- Two drawers run one above the other in a steel cabinet. On one side, the rear ends of their rails hang free; this part carries them.
- Datum: top face of the cabinet floor, 1.5 mm steel sheet.
- The rails are 20 x 20 mm steel tubes running front to back. Their centres are 208.5 and 408.5 mm above the floor, one straight above the other, and both end in the same upright plane.
- The rails' front ends are held by the cabinet's skin.
- Each drawer weighs 5 kg loaded. Shut, it presses down on the rail's rear end; pulled out, it lifts it. Allow 25 N either way per rail.
- Inside the cabinet, on the same side as the glue tank; damp air and some glue mist.
- 200 a year.

Both rails end in one plane, so a single upright behind them can take both. The load is 50 N at most, up or down, and anything that can be welded is strong enough.

I use 20 x 20 x 2 mild steel tube, sawn to 430 mm. Its width matches the rails. Its corners are rounded to 3 mm, so the flat that each rail butts against is 14 mm wide, and the welds go on that flat, across the rail's top and bottom edges. The section is 137 mm², so 50 N gives 0.36 MPa.

The upper rail's top is at 418.5 mm. The post goes on 11.5 mm above it, which leaves a face for the weld across the rail's top edge. The foot is welded to the floor sheet, which can take the pull when a drawer is open as well as the push when it is shut.

With its foot welded down and its top open, a plain tube is a cup 430 mm deep, which keeps the water it is washed with before coating. So the wall away from the rails has a half-round drain notch milled into its foot, 8 mm wide and 4 mm high. It reaches right down to the floor; a 6 mm hole centred 8 mm up would keep the last 5 mm of water. The foot is welded along its other three sides only, so that no weld shuts the notch. The notch takes 16 mm² from the section there, and 50 N on the 121 mm² left gives 0.41 MPa. It is powder coated with the cabinet.

The part in OpenSCAD (millimetres):

```openscad
// Runner post.

$fn = 96;

PLATE = 2;
BASE_Z = 100;
BASE_H = 30;
SMALL_TUBE = 20;
CORNER_T = 8;
FLOOR_Z = BASE_Z + CORNER_T + BASE_H;
DRAWER_Z = [348, 548];
NOTCH_D = 8;

module rounded_rectangle(w, h, r) {
    offset(r = r)
        square([w - 2 * r, h - 2 * r], center = true);
}

module tube(w, h, length, wall) {
    linear_extrude(height = length)
        difference() {
            rounded_rectangle(w, h, 1.5 * wall);
            rounded_rectangle(w - 2 * wall, h - 2 * wall, 0.5 * wall);
        }
}

module post() {
    difference() {
        tube(SMALL_TUBE, SMALL_TUBE, DRAWER_Z[1] + SMALL_TUBE - FLOOR_Z, PLATE);
        // half-round drain notch, away from the rails; no weld on this side
        translate([0, SMALL_TUBE / 2, 0])
            rotate([90, 0, 0])
                cylinder(d = NOTCH_D, h = 3 * PLATE, center = true);
    }
}

post();
```
